Inside a battery truck's chassis, this wall keeps gas from the lead cells away from the contactor and motors. It closes a space 720 mm wide between the side plates and 448 mm high between floor and deck, and 40 are needed a year. Two 16 mm cables, one of 12 mm and a pair of 6 and 5 mm must pass it on the right, where they run in the 45 mm gap between the battery's flank, 315 mm from the centre, and the side plate.

The wall carries no load beyond its own weight, so mild steel S235 is enough. At 6 mm it is easily welded to the side plates and the floor. It fills the space from plate to plate, because any gap at the edge would let gas by. The top edge only meets the deck and is not welded to it, and gas rises, so that joint gets a bead of sealant along its whole 720 mm after painting.

Four 28 mm holes take the cables, one for each thick cable and one for the thin pair. Rubber grommets with 20 mm bores line them, so that no cable rubs on steel. They do not seal: round the cables about 690 mm² stay open in all, as much as a 30 mm hole. So each bore must be packed with duct-sealing putty once the cables are laid, before the battery is connected. The holes stand in a column 336 mm from the centre, in line with the gap beside the battery, and the cables run straight through. At 45 mm pitch, the grommets' 38 mm flanges stay 7 mm apart.

Outline and holes are laser cut together.

CAD program (CadQuery, mm):

```python
"""Partition. Keeps the cells' gas from the contactor and the motors.

x is measured from the truck's middle, y from the ground; the wall stands on the floor at y = 152.
"""

import cadquery as cq

HALF_W = 360
FLOOR_Z = 140
FLOOR_T = 12
DECK_Z = 600
FLOOR_TOP = FLOOR_Z + FLOOR_T
PARTITION_T = 6
PARTITION_WAYS = [(336, z) for z in (560, 515, 470, 425)]
STEER_WAY_D = 28


result = (
    cq.Workplane("XY")
    .moveTo(-HALF_W, FLOOR_TOP)
    .lineTo(HALF_W, FLOOR_TOP)
    .lineTo(HALF_W, DECK_Z)
    .lineTo(-HALF_W, DECK_Z)
    .close()
    .extrude(PARTITION_T)
    .cut(
        cq.Workplane("XY")
        .pushPoints(PARTITION_WAYS)
        .circle(STEER_WAY_D / 2)
        .extrude(PARTITION_T)
    )
)
```
